Please draw the cover that keeps a sprung locking pin in a drone's hinge. It closes a 10.5 mm hole in the underside of the frame, and pin, spring and cover should come out together for cleaning.

With the pin's axis as datum, there are M3 threads at x ±12, y 0. The pin's 4 mm stem passes through the cover. Its 6 mm shoulder lands on the cover when somebody pulls the pin; allow 50 N. The spring, 8.6 mm outside and 7.2 inside, stands on the cover too.

A screw head of 14 mm diameter turns beside it, centred at x 9.6, y 12.4. A fixed screw head of 7.6 mm diameter stands on the same face of the frame, at x -14.8, y 7.6. Fingers work here, often wet, so no sharp edges. We use 1,200 a year.

Flat is enough: the part closes a hole, seats a spring and stops a shoulder. It is cut by laser from 1.9 mm 6061, tumbled to take off the edges, and anodised.

The middle is a 14 mm disc, which covers the 10.5 mm hole by 1.75 mm all round. The ends are 8 mm discs about the screws, and straight flanks join them. This tapered outline stays 0.4 mm outside the screw head that turns and 0.3 mm outside the fixed one; an end as wide as the middle would overlap both.

The centre hole is 4.5 mm. The 4 mm stem runs freely, while the 6 mm shoulder and the spring both land on metal. Even if the plate spanned the full 24 mm between its screws, a pull of 50 N would give 300 N mm on a section of 9.5 x 1.9 mm, or 52 MPa. The screw holes are 3.4 mm.

The part in CadQuery (millimetres):

```python
"""Catch plate."""

import math
import cadquery as cq

CLEAR = {3: 3.4, 4: 4.5, 5: 5.5, 6: 6.6}       # clearance holes
PLATE = 1.9
CATCH_PLATE = (14, 8)
CATCH_SCREWS = 24


def polar(radius, angle):
    return radius * math.cos(math.radians(angle)), radius * math.sin(math.radians(angle))


(middle, end), half = CATCH_PLATE, CATCH_SCREWS / 2
lean = math.degrees(math.acos((middle - end) / CATCH_SCREWS))
x, y = polar(end / 2, lean)
middle_x, middle_y = polar(middle / 2, lean)

result = (
    cq.Workplane("XY")
    .moveTo(-middle_x, middle_y)
    .threePointArc((0, middle / 2), (middle_x, middle_y))
    .lineTo(half + x, y)
    .threePointArc((half + end / 2, 0), (half + x, -y))
    .lineTo(middle_x, -middle_y)
    .threePointArc((0, -middle / 2), (-middle_x, -middle_y))
    .lineTo(-half - x, -y)
    .threePointArc((-half - end / 2, 0), (-half - x, y))
    .close()
    .extrude(PLATE)
    .faces(">Z")
    .workplane(origin=(0, 0, 0))
    .pushPoints([(0, 0)])
    .hole(CLEAR[4])
    .pushPoints([(-half, 0), (half, 0)])
    .hole(CLEAR[3])
)
```
